Each of a bar's three rinsing wells has a jet that washes a glass carafe standing over it, mouth down.

- Well floor at the nozzle: plastic, 2.5 mm thick, with a 12.2 mm hole. The carafe's rim stands 5 mm below this seat.
- Under the floor, a push-in elbow for the rinse hose has a female M12 x 1 thread, 7 mm deep, with a sealing ring.
- Drinking water at 3 bar; the plastic must not bear that pressure.
- The well drains 4 l/min.
- The carafe weighs 266 g with its collar and must not be lifted.
- The carafe's mouth is 79 mm wide inside and comes down over the nozzle, guided by the well's wall. Three pins stand round the nozzle on a 36 mm circle, are up to 4.2 mm thick and rise 38 mm above this seat, so the nozzle should be slim.
- 360 a year.

The jet's force sets the inside. An open 4 mm bore at 3 bar would pass about 11 l/min. That floods the well, and its push of nearly 3 N is more than the carafe's 2.6 N. So the stem begins with a 2 mm throat, 3.4 mm long. It passes about 3 l/min. In the 4 mm bore after it the water slows to 4 m/s and pushes with 0.2 N, or 0.4 N when the glass throws it back.

I turn it from 19 mm hexagon bar of stainless 304. The M12 x 1 stem is 8 mm long, of which 5.5 mm engage the elbow. A collar, 4 mm high, keeps the bar's flats and bears on the well's floor, so the floor is only clamped and the pressure stays in metal.

Above the collar the body is 12 mm across and narrows to 8 mm at the tip, 28 mm up. The pins stand 10 mm higher, and the carafe, guided by the well's wall, touches neither them nor the nozzle.

With a round collar no key could hold the nozzle while it is tightened in the elbow, and the pins leave fingers only 10 mm beside the body. So the collar is a hexagon, for a deep 19 mm socket that passes over the body. Such a socket is about 27 mm across outside, and clears the pins by 2.4 mm. Behind its hexagon it may be bored for no more than an M12 bolt, so the body is no thicker than that.

The model, in FreeCAD:

```python
"""Rinse nozzle. Its stem passes the well's floor and screws into a push-in elbow, whose collet holds the rinse line: the line's pressure stays in metal."""

import math

import FreeCAD as App
import Part
from FreeCAD import Vector

RINSE_SEAT = -38
RINSE_TIP = -10
RINSE_BORE = 4
RINSE_HEX = (19, 4)  # the collar: across flats, high. A deep socket passes over the body to it, between the well's pins
RINSE_THROAT = (2, 4)  # in the nozzle's stem: across, and from the stem's end to the full bore, whose drill point takes 0.6 of it. It keeps the flow within what the well drains, and the jet from lifting the carafe

NOZZLE_D = 12
NOZZLE_STEM = 8


def turned(outline):
    """A round piece from its half section: (radius, z)."""
    points = [Vector(0, r, z) for r, z in outline]
    face = Part.Face(Part.makePolygon(points + points[:1]))
    return face.revolve(Vector(0, 0, 0), Vector(0, 0, 1), 360)


def rinse_nozzle():
    h, (throat, length), (flats, high) = RINSE_TIP - RINSE_SEAT, RINSE_THROAT, RINSE_HEX
    r, bore, collar = NOZZLE_D / 2, RINSE_BORE / 2, 0.6 * flats
    full_bore = length - NOZZLE_STEM
    return [
        (bore, h), (4, h), (r, h - 6), (r, high),
        (collar - 1, high), (collar, high - 1), (collar, 1), (collar - 1, 0),
        (r, 0), (r, 0.7 - NOZZLE_STEM), (r - 0.7, -NOZZLE_STEM),
        (throat / 2, -NOZZLE_STEM), (throat / 2, full_bore - 0.6 * (bore - throat / 2)), (bore, full_bore),
    ]


def make_rinse_nozzle():
    """Turned from hexagon bar: only the collar keeps the bar's flats, with its corners bevelled."""
    corner = RINSE_HEX[0] / 2 / math.cos(math.radians(30))
    points = [
        Vector(corner * math.cos(math.radians(60 * i)), corner * math.sin(math.radians(60 * i)), -NOZZLE_STEM - 1)
        for i in range(6)
    ]
    bar = Part.Face(Part.makePolygon(points + points[:1])).extrude(Vector(0, 0, NOZZLE_STEM + RINSE_TIP - RINSE_SEAT + 2))
    return turned(rinse_nozzle()).common(bar)


result = make_rinse_nozzle()
Part.show(result)
```
